A quadcopter's battery cell hangs under its circuit board and is changed by hand. Design what holds it. Millimetres; datum is the board's centre at its underside, x left, y rearward.

1. Cell: 30 (x) x 20 x 6.5, centred at (-4, 2), top face 1.3 below the board behind a foam pad. Its connector faces -x at y = 2; the plug is 6.8 wide.
2. Board: 1.6 thick, with 1.7 holes at (-13.8, -9.5), (-9.6, 17.6) and (15, 1.4).
3. Solder joints stand up to 0.5 proud beyond 10 either side of x = 0.
4. The floor is 11 below the board; keep at least 2 free.
5. Pulling the plug loads the cell with 10 N toward -x.
6. Two battery wires, 1.9 thick, must be held along the front side, clear of the propellers.
7. In a hard landing the load must bypass the cell.
8. 5,000 a year.

The cell needs a stiff box with a springy catch, so I mould it in PA6: one part, no screws. Three 1.5 mm pegs pass through the board and are heat-staked into 2.5 mm heads.

The floor is 0.8 mm thick, making the tray 8.6 mm deep and leaving 2.4 mm beneath. Walls 1.1 mm thick at the base reach up to the board, so a hard landing passes through them. Beyond 10 mm either side of the middle they stop 1.3 mm short, clear of the solder. The walls have 1° of draft.

The -x end is open and flared. A tongue in the floor, 4 mm wide and 14 mm long, carries a 1.4 mm catch beside the plug. Releasing it strains the nylon 3 x 0.8 x 1.4 / (2 x 14²) = 0.9%. A ramp lets the cell in, a square face resists the 10 N pull, and a ledge takes a fingernail.

Two hooks on the front wall hold the wires. Their 1.6 mm mouths make each 1.9 mm wire press in and stay.

CAD program (CadQuery, mm):

```python
"""Cell tray. The board's underside is z = 0. With unstaked, the pegs stand so far above the board, as moulded."""

import math

import cadquery as cq

BOARD_T = 1.6  # four copper layers
CELL_W = 20
CELL_L = 30
CELL_T = 6.5
CELL_X = -4
CELL_Y = 2
CELL_GAP = 1.3  # to the board; a cell that swells by a tenth still clears the solder joints
TRAY_FLOOR, TRAY_WALL, TRAY_PLAY, TRAY_COVE = 0.8, 1.1, 0.2, 0.3
TRAY_DRAFT, TRAY_FLARE = 1, 15  # degrees
TRAY_BEARS = 10  # the walls bear on the board this far to each side, and stand clear of the solder joints beyond
TRAY_H = CELL_GAP + CELL_T + TRAY_FLOOR
TRAY_MOUTH, TRAY_END, TRAY_INSIDE = CELL_X - CELL_L / 2, CELL_X + CELL_L / 2 + TRAY_PLAY, CELL_W + 2 * TRAY_PLAY
PEGS = [(-13.8, -9.5), (-9.6, 17.6), (15, 1.4)]
PILLAR_D, PEG_D, PEG_HOLE, STAKE_D, STAKE_H = 2.6, 1.5, 1.7, 2.5, 0.8
TONGUE_Y, TONGUE_W, TONGUE_L, TONGUE_SLOT, CATCH_H, CATCH_L = 8.5, 4, 14, 1, 1.4, 3.5  # 0.9% strain to let the cell out
HOOK_X, HOOK_W, HOOK_ROOM, HOOK_MOUTH = (-8, 6), 3, 2.1, 1.6  # the battery wires are pressed in between the hooks' tips and the board
unstaked = 0.0

sole, floor = cq.Plane.named("XY", (0, 0, -TRAY_H)), TRAY_FLOOR - TRAY_H
front, rear = CELL_Y - TRAY_INSIDE / 2 - TRAY_WALL, CELL_Y + TRAY_INSIDE / 2 + TRAY_WALL

plan = (
    cq.Sketch()
    .push([((TRAY_MOUTH + TRAY_END + TRAY_WALL) / 2, (front + rear) / 2)])
    .rect(TRAY_END + TRAY_WALL - TRAY_MOUTH, rear - front)
    .reset()
    .vertices(">X")
    .fillet(TRAY_WALL)
)
tray = cq.Workplane(sole).placeSketch(plan).extrude(TRAY_H, taper=TRAY_DRAFT)

# ribs out to the rear and left pillars
ribs = (
    cq.Workplane(sole)
    .moveTo(PEGS[1][0], rear - TRAY_WALL)
    .rect(TRAY_WALL, PEGS[1][1] - rear + TRAY_WALL, centered=(True, False))
    .moveTo(TRAY_END, PEGS[2][1])
    .rect(PEGS[2][0] - TRAY_END, TRAY_WALL, centered=(False, True))
    .extrude(TRAY_H, taper=TRAY_DRAFT)
)
tray = tray.union(ribs)


# the pocket, which flares at its mouth
def pocket_outline(grow):
    """The pocket's corners, with every side moved out by grow."""
    angle = math.radians(TRAY_FLARE)
    side = TRAY_INSIDE / 2 + grow
    flare = TRAY_WALL / 4 + grow / math.cos(angle) - grow
    half = [
        (TRAY_END + grow, side),
        (TRAY_MOUTH + flare / math.tan(angle), side),
        (TRAY_MOUTH - TRAY_WALL, side + flare + TRAY_WALL * math.tan(angle)),
    ]
    return [(x, CELL_Y + y) for x, y in half] + [(x, CELL_Y - y) for x, y in reversed(half)]


pocket = (
    cq.Workplane("XY", origin=(0, 0, floor))
    .polyline(pocket_outline(0))
    .close()
    .workplane(offset=TRAY_H)
    .polyline(pocket_outline(TRAY_H * math.tan(math.radians(TRAY_DRAFT))))
    .close()
    .loft(ruled=True)
)
tray = tray.cut(pocket)
tray = tray.edges(
    cq.selectors.BoxSelector(
        (TRAY_MOUTH + 0.1, front, floor - 0.01), (TRAY_END + TRAY_WALL, rear, floor + 0.01)
    )
).fillet(TRAY_COVE)

clearance = (
    cq.Workplane("XY", origin=(0, CELL_Y, 0))
    .pushPoints([(side * (TRAY_BEARS + CELL_L / 2), 0) for side in (-1, 1)])
    .rect(CELL_L, 2 * CELL_W)
    .extrude(-CELL_GAP)
)
tray = tray.cut(clearance)

pillars = cq.Workplane(sole).pushPoints(PEGS).circle(PILLAR_D / 2).extrude(TRAY_H, taper=TRAY_DRAFT)
tray = tray.union(pillars)

# each hook is a ledge with a finger on it
ledges = (
    cq.Workplane(sole)
    .pushPoints([(x, front - HOOK_ROOM / 2) for x in HOOK_X])
    .rect(HOOK_W, HOOK_ROOM + TRAY_WALL)
    .extrude(TRAY_WALL)
)
tray = tray.union(ledges)
finger = (
    cq.Workplane(sole)
    .placeSketch(cq.Sketch().rect(HOOK_W + TRAY_WALL, TRAY_WALL).vertices().fillet(TRAY_WALL / 3))
    .extrude(TRAY_H - HOOK_MOUTH, taper=TRAY_DRAFT)
)
for x in HOOK_X:
    tray = tray.union(finger.translate((x, front - HOOK_ROOM - TRAY_WALL / 2, 0)))

slots = (
    cq.Workplane(sole)
    .pushPoints([(TRAY_MOUTH, TONGUE_Y + side * (TONGUE_W + TONGUE_SLOT) / 2) for side in (-1, 1)])
    .slot2D(2 * TONGUE_L, TONGUE_SLOT)
    .extrude(TRAY_FLOOR)
)
tray = tray.cut(slots)

# the catch: a ramp going in, square against the plug's pull, and a ledge for a fingernail
face = TRAY_MOUTH - TRAY_PLAY
catch = (
    cq.Workplane("XZ", origin=(0, TONGUE_Y, 0))
    .polyline([
        (face + TRAY_WALL, -TRAY_H),
        (face + TRAY_WALL, floor),
        (face, floor),
        (face, floor + CATCH_H),
        (face - TRAY_WALL / 2, floor + CATCH_H),
        (face - CATCH_L, floor),
        (face - CATCH_L - TRAY_WALL, floor),
        (face - CATCH_L - TRAY_WALL, -TRAY_H),
    ])
    .close()
    .extrude(TONGUE_W / 2, both=True)
)
tray = tray.union(catch)

tray = tray.union(cq.Workplane("XY").pushPoints(PEGS).circle(PEG_D / 2).extrude(BOARD_T + unstaked))
if unstaked:
    tray = tray.edges(">Z").chamfer(PEG_HOLE - PEG_D)
else:
    stakes = cq.Workplane("XY", origin=(0, 0, BOARD_T)).pushPoints(PEGS).circle(STAKE_D / 2).extrude(STAKE_H)
    tray = tray.union(stakes).edges(">Z").fillet(STAKE_H / 2)

result = tray
```
